A chain hoist is driven by an endless hand chain on a pocketed wheel. The cover guards the wheel and its brake and keeps the chain in the pockets. Depths count outward from the outer face of the frame plate, on the wheel's axis.

- Frame plate: 180 mm across, 6 mm thick, with M4 holes in the middle of its rim at 30°, 150° and 270° (straight down).
- Wheel: 158 mm across, from 20.5 to 51.5 mm deep. Its shaft ends at 55 mm.
- Chain: 19 mm wide, centred at 36 mm. It reaches 81 mm from the axis, and a link must rise 12 mm to leave its pocket.
- The two strands hang 72 mm either side of the axis. The hoist can tilt 9° under load.
- If the load chain runs out, an anchor nut presses on the cover over the plate's rim, between the strands.
- Room: 210 mm wide, 75 mm deep.
- Dust and damp air.
- 8,000 a year.

The cover has to hold the chain in, let two strands out and clear a turning shaft. At 8,000 a year a drawn cup in 1.2 mm DC01 pays for its press tools. It is painted, as bare DC01 rusts in damp air.

The bore is 180.4 mm, so the cup slips over the plate with 0.2 mm all round. An anchor nut that presses there is backed by the plate. The same bore leaves the chain 9 mm to rise, less than the 12 mm it needs to jump out.

Each mouth opens from the horizontal to 62° below it, which takes the strand and its 9° of tilt. In depth, its edge lies 2 mm beyond the chain's side. The lips flare outward with a 3.7 mm radius on the chain's side and end in a cut edge. A strand pulled 2° away from the plate has moved 2 mm where it passes that edge, 61 mm below the axis, and its links drag over it. Left square, it would scrape them, so it is coined to a 0.5 mm radius on the chain's side. The wall left between the mouths has its own screw.

A ring sunk 3 mm stiffens the flat floor. The centre stays high and clears the shaft's end by 2 mm.

CAD program (CadQuery, mm):

```python
"""Wheel cover. z = 0 is its rim, 9 mm behind the outer face of the frame plate, so a depth in the brief is z - 9; +y is up."""

from math import cos, hypot, radians, tan
import cadquery as cq

PLATE_T = 6
PLATE_D = 180
CUP_T = 1.2
CUP_H = 66
CUP_R = 5
CUP_SCREWS = (30, 150, 270)
BEAD_RADII, BEAD_DEPTH = (62, 54, 30, 22), 3
CUP_BORE = PLATE_D + 0.4
EXIT_ANGLE, EXIT_H, EXIT_R, LIP_R = 62, 56.5, 8, 2.5  # bell mouths that guide the hand chain, with room for the 9 degrees that the load tilts the body
LIP_EDGE = 0.5  # rounds the mouths' cut edge, which a strand pulled off line drags over
LIP_END = CUP_BORE / 2 + CUP_T + LIP_R + 2 * LIP_EDGE


def round_rim(radius, z):
    """Places of the wheel cover's screws, pointing outward."""
    return [
        cq.Location((0, 0, 0), (0, 0, 1), angle) * cq.Location((radius, 0, z), (0, 1, 0), 90)
        for angle in CUP_SCREWS
    ]


def cup_form(out):
    """The wheel cover as a solid, this far outside its inner skin; a sunk ring stiffens its floor, and its wall flares into two mouths."""
    top, lean, half = CUP_H + out, out * tan(radians(10)), radians(EXIT_ANGLE / 2)
    bead = [(r + way * lean, top - sunk * BEAD_DEPTH) for r, way, sunk in zip(BEAD_RADII, (-1, -1, 1, 1), (0, 1, 1, 0))]

    flank = [(x, x * tan(half) + out / cos(half)) for x in (0.25 * CUP_BORE, 0.6 * CUP_BORE + out)]
    mouth = (
        cq.Workplane("XY")
        .polyline([(x, -y) for x, y in flank] + flank[::-1])
        .close()
        .extrude(EXIT_H + out)
        .faces(">Z")
        .edges("not |Y")
        .fillet(EXIT_R + out)
    )

    form = (
        cq.Workplane("XZ")
        .polyline([(0, 0), (CUP_BORE / 2 + out, 0), (CUP_BORE / 2 + out, top), *bead, (0, top)])
        .close()
        .revolve(360, (0, 0), (0, 1))
        .edges(">Z")
        .fillet(CUP_R + out)
        .edges("%CIRCLE")
        .filter(lambda e: abs(e.Center().z + BEAD_DEPTH - top) < 0.1)
        .fillet(CUP_R - out)
    )
    for angle in (-EXIT_ANGLE / 2, 180 + EXIT_ANGLE / 2):
        form = form.union(mouth.rotate((0, 0, 0), (0, 0, 1), angle))

    def crease(edge):
        """Whether a mouth meets the wall here, above the rim."""
        center = edge.Center()
        return (
            center.z > 0.01
            and edge.BoundingBox().zmax < EXIT_H + out + 1
            and hypot(center.x, center.y) < CUP_BORE / 2 + LIP_R
        )

    return form.edges().filter(crease).fillet(LIP_R + CUP_T - out)


def lip_edge(edge):
    """Whether this is the top of a mouth's cut edge, on the chain's side; the fillet follows it down both flanks."""
    middle = edge.positionAt(0.5)
    return abs(middle.z - EXIT_H) < 0.1 and hypot(middle.x, middle.y) > LIP_END - 0.1


trim = cq.Workplane("XY").cylinder(3 * CUP_H, LIP_END).rotate((0, 0, 0), (0, 0, 1), 90)  # turned to keep its seam off the mouths
cover = (
    cup_form(CUP_T)
    .cut(cup_form(0))
    .intersect(trim)
    .edges()
    .filter(lip_edge)
    .fillet(LIP_EDGE)
)
screws = cq.Workplane("XY").pushPoints(round_rim(CUP_BORE / 2, PLATE_T)).cylinder(4 * CUP_T, 4.5 / 2)

result = cover.cut(screws)
```
